The yoke is the bending link of a robot's wrist, swinging ±125° about a hub and carrying the tool's reducer in front. From the wrist centre, x forward and y left: the bend reducer bolts on at y = -82 (136 mm body, twelve M6 at 76 mm radius), the tool reducer at x = 114 (100 mm pilot, eight M6 at 66 mm radius), and two 45 mm bearing cartridges seat at y = 80, on the bend axis and 86 mm ahead, with two 90 mm gears in grease outside them up to y = 111. The hub fills y = -61 to 58 at up to 58.5 mm radius, and its neck is 78 mm thick. A cover closes the gears in at y = 111 with eight M5. On top, with z up from the wrist centre, an air nozzle takes two M5 at z = 60 (x = 6 and 28, y = 73), and the user's hose clamp two M5 at z = 75 (x = 107, y = ±12). The tool brings 1,000 N, acting 293 mm from the wrist centre; 1,500 a year.

Gear seats on three sides must stay in line under about 290 N m, so the yoke is one stiff piece of ductile iron. Sand casting gives its hollow shape over three cores: one in the ring, one in the gears' pocket and one in the last bevel pair's chamber. The mould parts through the middle plane, which all the bores share, and three sides are then milled and the top is drilled.

A ring on the right takes the bend reducer. The left cheek, from y = 63 to 111, holds both cartridges and has a 95 mm wide pocket that leaves 2.5 mm round the gears. A bridge joins the two and carries the tool reducer's face.

The bridge's back is a V, from x = 57 at mid-height to 102 at 70 mm above and below. At ±125° the hub's neck lies along that slope with about 2.3 mm to spare, which is tight for cast faces: errors of 1.5 mm on the slope and 0.8 mm on the neck's radius, both usual in sand casting, use it up. The back of the hose clamp's pad, which stands out from the upper slope by up to 2 mm, has about as little. So both slopes and the pad's back are checked on each yoke with a template from the milled seats, shaped to the pad as well, and ground back where they stand proud of it, which keeps about 1.5 mm.

A 62 mm opening leads the last bevel pair into the tool reducer. Drilled ports let grease in at the spur pair and out at the last bevel pair.

The model, in CadQuery:

```python
"""Wrist yoke."""

import math
import cadquery as cq

PITCH = {5: 0.8, 6: 1, 8: 1.25}
DRILL_POINT = 140
LEAD_IN = 0.5
O_RING_GROOVE = (2.8, 1.55)
DRAFT, WALL_DRAFT = 2, 1  # of bosses and pockets, and of long walls
LEAN = math.tan(math.radians(WALL_DRAFT))
ORIGIN = (0, 0)


def facing(face, level):
    """A workplane whose z looks along a face's name ("-Y"), at a level along that axis."""
    return cq.Workplane({
        "+X": cq.Plane((level, 0, 0), (0, 1, 0), (1, 0, 0)),
        "+Y": cq.Plane((0, level, 0), (1, 0, 0), (0, 1, 0)),
        "-Y": cq.Plane((0, level, 0), (1, 0, 0), (0, -1, 0)),
        "+Z": cq.Plane((0, 0, level), (1, 0, 0), (0, 0, 1)),
    }[face])


def polar(radius, angle, at=ORIGIN):
    return at[0] + radius * math.cos(math.radians(angle)), at[1] + radius * math.sin(math.radians(angle))


def bolt_circle(count, radius, first=0, at=ORIGIN):
    return [polar(radius, first + k * 360 / count, at) for k in range(count)]


def grid(us, vs):
    return [(u, v) for u in us for v in vs]


def rect(u0, u1, v0, v1, radius):
    return [(u0, v0, radius), (u1, v0, radius), (u1, v1, radius), (u0, v1, radius)]


def both_sides(corners):
    """Completes an outline that is symmetric about v = 0."""
    return [*corners, *((u, -v, *radius) for u, v, *radius in reversed(corners))]


def outline(work, corners):
    """Draws a closed wire through corners (u, v) or (u, v, radius)."""
    spots = [cq.Vector(corner[0], corner[1], 0) for corner in corners]
    end = None
    for before, here, after, corner in zip([spots[-1], *spots], spots, [*spots[1:], spots[0]], corners):
        radius = corner[2] if len(corner) > 2 else 0
        a, b = (before - here).normalized(), (after - here).normalized()
        half = a.getAngle(b) / 2
        leg = radius / math.tan(half)
        start = here + a * leg
        if end is None:
            work = work.moveTo(start.x, start.y)
        elif (start - end).Length > 1e-6:
            work = work.lineTo(start.x, start.y)
        end = here + b * leg
        if radius:
            middle = here + (a + b).normalized() * (radius / math.sin(half) - radius)
            work = work.threePointArc((middle.x, middle.y), (end.x, end.y))
    return work.close()


def pad(u0, u1, v0, v1, radius, root, tip):
    """A cast pad or pocket along Z that narrows to the rounded rectangle at its tip."""
    by = abs(tip - root) * LEAN
    first = outline(facing("+Z", root), rect(u0 - by, u1 + by, v0 - by, v1 + by, radius + by)).val()
    last = outline(facing("+Z", tip), rect(u0, u1, v0, v1, radius)).val()
    return cq.Workplane(obj=cq.Solid.makeLoft([first, last], True))


def leaning(origin, normal):
    """Facets through a point of the parting at z = 0, with draft to both sides."""
    return [(origin, (normal[0], normal[1], side * LEAN)) for side in (1, -1)]


def trimmed(solid, facets):
    """What lies behind all facets (point, outward normal)."""
    for origin, normal in facets:
        solid = solid.cut(cq.Workplane(cq.Plane(origin, normal=normal)).rect(500, 500).extrude(250))
    return solid


def spun(face, spots, profile):
    """Revolved cutters of (diameter, level) that enter a face at spots."""
    cutter = (
        cq.Workplane("XZ")
        .polyline([(d / 2, level) for d, level in profile])
        .close()
        .revolve(360, (0, 0, 0), (0, 1, 0))
        .val()
    )
    return face.pushPoints(spots).eachpoint(lambda place: cutter.moved(place), True)


def tap_drill(d):
    return round(d - PITCH[d] + 0.01, 1)


def tapped(face, spots, d, depth):
    """Blind tapped holes."""
    drill, drill_depth = tap_drill(d), depth + 3 * PITCH[d]
    tip = drill / 2 / math.tan(math.radians(DRILL_POINT / 2))
    return spun(face, spots, [(0, 0), (d, 0), (d, -depth), (drill, -depth), (drill, -drill_depth), (0, -drill_depth - tip)])


def bored(face, d, depth, at=ORIGIN):
    """An H7 seat."""
    return spun(face, [at], [(0, 0), (d + 2 * LEAD_IN, 0), (d, -LEAD_IN), (d, -depth), (0, -depth)])


# The reducers that the yoke takes
J5_LENGTH, J5_FLANGE_T, J5_BODY = 42, 18, 136
J5_CASE_SPOTS, J5_CASE_DOWEL = bolt_circle(12, 76, 15), (77.5, 0)
J6_PILOT, J6_PILOT_LENGTH = 100, 4
J6_CASE_SPOTS, J6_CASE_DOWEL = bolt_circle(8, 66, 22.5), polar(63, 45)
DOWEL = 8
DOWEL_LENGTH = 16
DOWEL_ROOM = DOWEL_LENGTH / 2 + 1  # depth of the slot that a dowel enters
SLOT_W, SLOT_FLOAT = DOWEL + 0.02, 0.5  # a dowel's slot: its width (F7), and how far the dowel may stand in or out


def radial_slot(face, spot):
    """A dowel's slot points at the joint's axis, so the pilot alone centres the two pieces, and the dowel only clocks them."""
    angle = math.degrees(math.atan2(spot[1], spot[0]))
    return face.center(*spot).slot2D(SLOT_W + 2 * SLOT_FLOAT, SLOT_W, angle).extrude(-DOWEL_ROOM)


HUB_SIDE = 58
J5_BACK = -HUB_SIDE - J5_LENGTH
SPUR_MODULE, SPUR_TEETH = 2, 43
CROSS_AT = (SPUR_MODULE * SPUR_TEETH, 0)
J6_FACE = 114
YOKE_GAP, RING_FACE, CHEEK_FLOOR, CHEEK_FACE = 63, J5_BACK + J5_FLANGE_T, 80, 111
YOKE_RING = both_sides([(-87, -87, 87), (40, -87, 87), (J6_FACE - 2, -34, 6)])
CHEEK = both_sides([(-66, -18, 50), (-36, -60, 25), (120, -60, 25), (150, -18, 50)])
BRIDGE = [*both_sides([(57.3, -10, 8), (102, -70, 3), (J6_FACE - 2, -70)]), (57, 0)]
CARTRIDGE_D = 45
YOKE_OUTLET = (99, 0)
YOKE_PAD_TOP = 75
YOKE_PAD_BACK = ((103, 0, YOKE_PAD_TOP), (-10, 0, 7))  # its back clears the hub's neck at the end of J5's range


def wrist_yoke_casting():
    yoke = (
        outline(facing("-Y", YOKE_GAP + 5), BRIDGE)
        .extrude(2 * (YOKE_GAP + 5))
        .intersect(facing("+X", 0).circle(148 / 2).extrude(J6_FACE))
    )
    ring = outline(facing("-Y", 0), YOKE_RING).extrude(-RING_FACE)
    yoke = yoke.union(trimmed(ring, leaning((0, 1.5 - YOKE_GAP, 0), (0, 1)) + leaning((J6_FACE - 2.1, 0, 0), (1, 0))))
    cheek = outline(facing("-Y", CHEEK_FACE), CHEEK).extrude(CHEEK_FACE - YOKE_GAP + 2).edges("<Y").fillet(7)
    yoke = yoke.union(trimmed(cheek, leaning((0, YOKE_GAP, 0), (0, -1))))
    for side in (1, -1):
        yoke = yoke.cut(pad(J6_FACE - 2, 170, 0, 76, 3, side * 70, 0))

    flange_boss = (
        cq.Workplane("XY")
        .polyline([(104, 0), (104, 73), (J6_FACE, 73 + (J6_FACE - 104) * math.tan(math.radians(DRAFT))), (J6_FACE, 0)])
        .close()
        .revolve(360, (0, 0, 0), (1, 0, 0))
    )
    yoke = yoke.union(flange_boss)
    yoke_pad = pad(80, J6_FACE - 2.5, -32, 32, 5, 38, YOKE_PAD_TOP).edges(">Z").fillet(1)
    yoke = yoke.union(trimmed(yoke_pad, [YOKE_PAD_BACK]))

    pocket = (
        cq.Workplane("XY")
        .polyline([(0, RING_FACE), (61 + (-28 - RING_FACE) * LEAN, RING_FACE), (61, -28), (0, -28)])
        .close()
        .revolve(360, (0, 0, 0), (0, 1, 0))
        .edges(">Y")
        .fillet(7)
    )
    yoke = yoke.cut(pocket).cut(facing("-Y", 5 - YOKE_GAP).circle(134 / 2).extrude(5))

    # Grease chambers of the spur pair and of the last mitre pair
    spur_chamber = (
        outline(facing("-Y", CHEEK_FACE), rect(-48, CROSS_AT[0] + 48, -47.5, 47.5, 47))
        .extrude(CHEEK_FACE - CHEEK_FLOOR - 2)
        .edges("<Y")
        .fillet(3)
    )
    mitre_chamber = facing("-Y", 30).center(*CROSS_AT).circle(48 / 2).extrude(56).edges("<Y").fillet(4)
    return (
        yoke.cut(spur_chamber)
        .cut(mitre_chamber)
        .cut(facing("+X", CROSS_AT[0] + 8).circle(62 / 2).extrude(J6_FACE - CROSS_AT[0] - 8))
    )


piece = wrist_yoke_casting()

# Seats of the reducers, the bearings and the cartridges
piece = (
    piece.cut(bored(facing("-Y", RING_FACE), J5_BODY, 2 - RING_FACE - YOKE_GAP))
    .cut(bored(facing("+X", J6_FACE), J6_PILOT, J6_PILOT_LENGTH + 0.5))
    .cut(bored(facing("+Y", CHEEK_FLOOR + 2), 76, 2))
    .cut(bored(facing("+Y", CHEEK_FLOOR + 2), 76, 2, CROSS_AT))
    .cut(bored(facing("+Y", CHEEK_FLOOR), CARTRIDGE_D, CHEEK_FLOOR - YOKE_GAP + 1))
    .cut(bored(facing("+Y", CHEEK_FLOOR), CARTRIDGE_D, 50, CROSS_AT))
)

# Screws of the reducers' cases, the cartridges and the cheek's cover
piece = (
    piece.cut(tapped(facing("-Y", RING_FACE), J5_CASE_SPOTS, 6, 13.6))
    .cut(tapped(facing("+X", J6_FACE), J6_CASE_SPOTS, 6, 12))
    .cut(tapped(facing("+Y", CHEEK_FLOOR), bolt_circle(4, 29, 45) + bolt_circle(4, 29, 45, CROSS_AT), 5, 7.5))
    .cut(tapped(facing("+Y", CHEEK_FACE), [(-58, 0), *grid((-28, 43, 112), (-53, 53)), (142, 0)], 5, 10))
)

# The groove for the cartridge's O-ring
gland = CARTRIDGE_D - 0.4
piece = piece.cut(
    facing("+Y", CHEEK_FLOOR).circle(gland / 2 + O_RING_GROOVE[0]).circle(gland / 2).extrude(-O_RING_GROOVE[1])
)

# Grease ports
piece = (
    piece.cut(facing("+Z", 60).center(76, 96).circle(8 / 2).extrude(-13))
    .cut(tapped(facing("-Y", RING_FACE), [YOKE_OUTLET], 8, 10))
    .cut(facing("-Y", RING_FACE).center(*YOKE_OUTLET).circle(tap_drill(8) / 2).extrude(-52))
)

# Mounts; the first pair is for the user's hose clamp
piece = (
    piece.cut(tapped(facing("+Z", YOKE_PAD_TOP), grid((107,), (-12, 12)), 5, 8))
    .cut(tapped(facing("+Z", 60), grid((6, 28), (73,)), 5, 11))
)

# Slots of the reducers' dowels
piece = (
    piece.cut(radial_slot(facing("-Y", RING_FACE), J5_CASE_DOWEL))
    .cut(radial_slot(facing("+X", J6_FACE), J6_CASE_DOWEL))
)

result = piece
```
